Body of a 1.7 L cordless kettle. It holds boiling water, carries the jug's other pieces, and must resist knocks and descaler. Heights are from the worktop, radii from the jug's axis; the handle is at the rear.

- Bottom cover: closes the lower edge, 160 mm across at height 25.
- Floor: welded inside at 58, bore 154.7; its top is at 62, the full level at 166.5.
- Lid: skirt 78.4 mm across; seat at radius 41.6, height 224.5. A latch nose of radius 41.9, top at 222.6, must catch by 1.5.
- Window, on one side, centred at 129: oval flange 29.2 x 107.7 x 2 on a seal squeezed to 1.5, at most 2 proud; neck 20.8 x 99.3.
- Spout: covers the front from 169 to 220.5, up to 24 each side; scale flakes over 7 mm stay behind.
- Rear: 8 mm steam port at 200, 5.6 mm spigots 9 each side; 3 mm drain at 191.5, 12 aside; 8 mm lead hole at 50.
- 200,000 a year.

Boiling water, descaler and knocks point to stainless 304. At this volume I draw it from 0.5 mm sheet in stages, with an anneal, so the wall must open downward. It leans in gently from the 160 mm foot, then more strongly to a 6 mm shoulder radius at the top.

The rim turns in to a ledge under the lid and is hemmed back beneath. That gives a smooth edge and a clear mouth 80.7 mm across, so the latch catches by 41.9 - 40.4 = 1.5 mm.

For the window I sink a border 30 mm wide and 2 mm deep. It holds the seal, leaves the pane 1.5 mm proud and stiffens the sheet round the 22.4 mm wide opening.

Fifteen 6 mm holes in a tapering pattern feed the spout: 424 mm² in all, with 1.2 mm of steel between neighbours in a row. The lowest starts at 176, above the full level. All rear holes lie above the water or under the floor.

The model, in CadQuery:

```python
"""Shell."""

from math import acos, copysign, cos, radians, sin, sqrt
import cadquery as cq

SHEET = 0.5
SHELL_R, SHELL_Z, LEAN = 80, 25, 3.2
SIDE = ((SHELL_R, SHELL_Z), 90 + LEAN, ((1855, 4.4), (202, 16.3), (6, 66.1)))
LIP, HEM = ((0.8, 0), (2, 52), (1.5, -52), (0.9, 0)), ((0.75, 180), (2, 0))  # rim turned in to a ledge and hemmed under
STRAINER_D, STRAINER_Z, STRAINER_PITCH, STRAINER_ROWS = 6, 215, 7.2, (4, 3, 3, 2, 2, 1)
PORT_D, PORT_Z, SCREW_Y, SPIGOT_D = 8, 200, 9, 5.6  # steam port between the handle's screws
WEEP_D, WEEP_Y, WEEP_Z = 3, 12, 191.5  # lets condensate out of the steam duct inside the rear wall
LEAD_D = 8
LEAD_Z = 50
WINDOW_Z = 129
WINDOW_RUN = 78.5
BORDER_W = 30
SILL, HOLE_W = -2, 22.4  # floor of the sunk border


def contour(start, heading, steps, off=0):
    """Tangent arcs and straights, moved off to the right of their way.

    The list alternates between end points and what lies between them: an arc's middle point, or None for a straight.
    """
    way = radians(heading)
    x, z = start[0] + off * sin(way), start[1] - off * cos(way)
    points = [(x, z)]
    for size, turn in steps:
        if turn:
            radius = copysign(size, turn) + off  # negative when it turns right
            cx, cz = x - radius * sin(way), z + radius * cos(way)
            middle = way + radians(turn) / 2
            way += radians(turn)
            x, z = cx + radius * sin(way), cz - radius * cos(way)
            points += [(cx + radius * sin(middle), cz - radius * cos(middle)), (x, z)]
        else:
            x, z = x + size * cos(way), z + size * sin(way)
            points += [None, (x, z)]
    return points


def trace(sketch, points):
    """Draw a contour on from its first point."""
    for middle, end in zip(points[1::2], points[2::2]):
        sketch = sketch.threePointArc(middle, end) if middle else sketch.lineTo(*end)
    return sketch


def between(outer, inner):
    """The solid of revolution between two contours."""
    profile = trace(cq.Workplane("YZ").moveTo(*outer[0]), outer)
    profile = trace(profile.lineTo(*inner[-1]), inner[::-1])
    return profile.close().revolve(360, (0, 0), (0, 1))


def layer(inner, outer):
    return between(contour(*SIDE, outer), contour(*SIDE, inner))


def wall(z, off=0):
    """The jug's radius at a height, and the heading of its side there."""
    points, heading = contour(*SIDE, off), radians(SIDE[1])
    for (size, turn), (r, foot), (_, top) in zip(SIDE[2], points[::2], points[2::2]):
        if z <= top:
            way = acos(cos(heading) - (z - foot) / (size + off))
            return r + (size + off) * (sin(way) - sin(heading)), way
        heading += radians(turn)
    raise ValueError("above the jug's side")


def on_wall(z, y=0):
    """The point of the jug on the handle's side."""
    return sqrt(wall(z)[0] ** 2 - y**2), y, z


def oval(width):
    """A prism of the window's outline."""
    return (
        cq.Workplane("XZ", origin=(0, -SHELL_R - 5, 0))
        .center(0, WINDOW_Z)
        .slot2D(WINDOW_RUN + width, width, 90)
        .extrude(-40)
    )


def rim(width, off):
    """Selects the long side of an oval's edge on the wall; a fillet runs on from it all the way round."""
    r = wall(WINDOW_Z, off)[0]
    return cq.selectors.NearestToPointSelector((width / 2, -sqrt(r**2 - width**2 / 4), WINDOW_Z))


PORTS = [(PORT_D, 0, PORT_Z), (SPIGOT_D + 0.1, -SCREW_Y, PORT_Z), (SPIGOT_D + 0.1, SCREW_Y, PORT_Z), (WEEP_D, WEEP_Y, WEEP_Z)]
STRAINER = [((k - (count - 1) / 2) * STRAINER_PITCH, STRAINER_Z - row * STRAINER_PITCH) for row, count in enumerate(STRAINER_ROWS) for k in range(count)]
lead_way = wall(LEAD_Z)[1]
SHELL_HOLES = [(LEAD_D, on_wall(LEAD_Z), (sin(lead_way), 0, -cos(lead_way)))]
SHELL_HOLES += [(d, on_wall(z, y), (1, 0, 0)) for d, y, z in PORTS]
SHELL_HOLES += [(STRAINER_D, (-on_wall(z, y)[0], -y, z), (-1, 0, 0.3)) for y, z in STRAINER]


def dent(depths, width, bend):
    """The window's oval between two depths, with the edge of its floor rounded."""
    form = layer(*depths).intersect(oval(width))
    return form.faces("%REVOLUTION").faces(">Y").edges().fillet(bend)


shell = between(*(contour(*SIDE[:2], SIDE[2] + LIP + HEM, off) for off in (0, -SHEET)))

# sunk border round the window
shell = shell.union(dent((SILL - SHEET, -SHEET / 2), BORDER_W + 2 * SHEET, 2 * SHEET))
shell = shell.edges(rim(BORDER_W + 2 * SHEET, -SHEET)).fillet(SHEET)
shell = shell.cut(dent((SILL, 1), BORDER_W, SHEET))
shell = shell.edges(rim(BORDER_W, 0)).fillet(2 * SHEET)
shell = shell.cut(oval(HOLE_W))

for d, origin, normal in SHELL_HOLES:
    shell = shell.cut(cq.Workplane(cq.Plane(origin, normal=normal)).circle(d / 2).extrude(3, both=True))

result = shell
```
